- **Role:** stand between neighbouring 400 V conductors, 30 mm wide at 45 mm pitch, at both ends of a breaker. It must stop arcs and stray strands bridging the 15 mm gap.
- **Datum:** the centre line and front face of an insulating carrier that crosses the conductors. Distances go right, and forward or back.
- **Carrier:** 40 mm wide, 10 mm thick. Midway between conductors it has a groove across its front, 2 mm wide and 2 mm deep, and a slot in each edge, 2 mm wide and 7 mm deep.
- **Breaker case:** starts 134.5 mm right of the line-side carrier, and ends 24.5 mm left of the load-side one.
- **Front guard:** its rear face is 81 mm forward; slots 21 x 5 mm are centred 10 mm left and 105 mm right.
- **Behind:** a moulding 47 mm back on the line side, a steel wall 50 mm back on the load side.
- **Service:** stays in place during cabling; hot gas may pass in a fault.
- **Count:** 6,000 a year, three at each carrier.

A barrier only has to be a flat insulating wall that stays put, so it is cut from 2 mm polycarbonate on a steel-rule die. The V0 grade puts itself out after an arc.

- **One shape for both ends:** it reaches 24 mm left and 134 mm right of the carrier's centre line. That closes up to the breaker within 0.5 mm on either side of it.
- **Notch, 28 mm wide:** the sheet is pushed over the carrier from the front. The notch's end sits in the 2 mm groove and its sides in the edge slots, so the barrier stands upright without a screw. It also leaves no gap over the carrier's face.
- **Depth:** the legs run down to 0.5 mm from the moulding, so the gap is closed behind the conductors too.
- **Two tabs:** 16 mm wide, they pass through the guard's slots and steady the front edge. With 5 mm of play in length they find the slots easily, and the guard lifts off without disturbing the barriers.

CAD program (build123d, mm):

```python
"""Phase barrier.

x = 0 is the carrier's centre line. y runs back from the guard's rear face, so the carrier's front face is at y = 81.
DEPTH, WALL_Y, BAR_Y and DECK_Y count back from the front of the box instead.
"""

from build123d import *

DEPTH = 252
BODY_T = 2
WALL_Y = DEPTH - BODY_T
POST_H = 40
CARRIER = (260, 40, 10)
GROOVE = (2, 2)
COMB = 6
BAR_Y = WALL_Y - POST_H - CARRIER[2]  # rear face of the bars
SHROUD_T = 3
DECK_Y = 119
GUARD_T = 2
BARRIER_TABS = (-10, 105)


def panel(x0, x1, y0, y1, r, mode=Mode.ADD):
    with Locations(((x0 + x1) / 2, (y0 + y1) / 2)):
        RectangleRounded(x1 - x0, y1 - y0, r, mode=mode)


half = CARRIER[1] / 2 - COMB
with BuildPart() as barrier:
    with BuildSketch():
        panel(-24, 134, 0, WALL_Y - SHROUD_T - DECK_Y - 0.5, 2)
        for u in BARRIER_TABS:
            panel(u - 8, u + 8, -10, 5, 2)
        panel(-half, half, BAR_Y + GROOVE[1] - DECK_Y, 140, 0.5, Mode.SUBTRACT)
    extrude(amount=GUARD_T / 2, both=True)

result = barrier.part
```
